- Body of a load holder that an operator raises and lowers by hand along a fixed 25 mm square bar. Its lower end dips into acid and alkaline baths.
- Datum: middle of its top, z up.
- Raised, the bar reaches to z = -494, and to -501 when the holder is lifted off its latch. A cross bar is welded on below and closes the tube, but for a 12 mm hole in its middle, through which the tube drains.
- Two plastic liners, 31.7 mm square and 55 long, sit inside with their tops at z = 0 and -150. Each snaps in by a barb on its back, 24 x 5 mm and 0.9 high, 49 below its top.
- Two 6 mm thick hooks reach the bar through the left and back sides, between z = -15 and -40, and are lifted out upward.
- Tubular handles are welded on left and right, their ends at z = -170 and -310.
- Load 300 N. 40 a year.

The operator lifts this piece every time, so it should be light, and its lower end is dipped, so it should be 316. A 35 x 35 x 1.5 mm tube has 32 mm inside, which takes the liners with 0.3 mm of play, and weighs 0.8 kg. A 3 mm wall would nearly double that, though 300 N, held 11 mm off the axis by the left hook, puts only about 3 MPa on the thin one.

Length follows from the bar: it reaches 501 mm down, so 520 leaves 19 mm above the cross bar.

The left and back walls each have a 7 mm wide port from z = -5.5 to -42.5. That leaves height to lift a hook out. Two 28 x 5.6 mm windows in the back wall catch the liners' barbs, so the liners need no screws. A 3 mm hole at each upper handle end lets hot gas escape during welding.

The tube is sawn, milled and drilled, then passivated after welding.

The model, in CadQuery:

```python
"""Slide tube."""

import cadquery as cq

SLIDE_TUBE = (35, 35, 1.5)
SLIDE = SLIDE_TUBE[0]
SLIDE_L = 520
HANDLE_SPAN = 140
HANDLE_Z = -240
VENT_D, VENT_Z = 3, HANDLE_Z + HANDLE_SPAN / 2  # vents the handles for welding
LINER_Z = (0, -150)
BARB_Z = -49
BARB_WINDOW = (28, 5.6)
PORT_W, PORT_L, PORT_Z = 7, 37, -24  # ways for the two hooks, high enough to lift one out


def square_tube(size, length):
    width, height, wall = size
    outer = cq.Workplane("XY").rect(width, height).extrude(-length).edges("|Z").fillet(2 * wall)
    bore = (
        cq.Workplane("XY")
        .rect(width - 2 * wall, height - 2 * wall)
        .extrude(-length)
        .edges("|Z")
        .fillet(wall)
    )
    return outer.cut(bore)


def hook_port(face, width):
    return cq.Workplane(face).center(0, PORT_Z).slot2D(PORT_L, width, 90).extrude(-SLIDE)


tube = square_tube(SLIDE_TUBE, SLIDE_L)
for face in ("YZ", "XZ"):
    tube = tube.cut(hook_port(face, PORT_W))

barb_windows = (
    cq.Workplane("XZ")
    .pushPoints([(0, z + BARB_Z) for z in LINER_Z])
    .slot2D(*BARB_WINDOW)
    .extrude(-SLIDE)
)
vent = cq.Workplane("YZ").center(0, VENT_Z).circle(VENT_D / 2).extrude(SLIDE, both=True)

result = tube.cut(barb_windows).cut(vent)
```
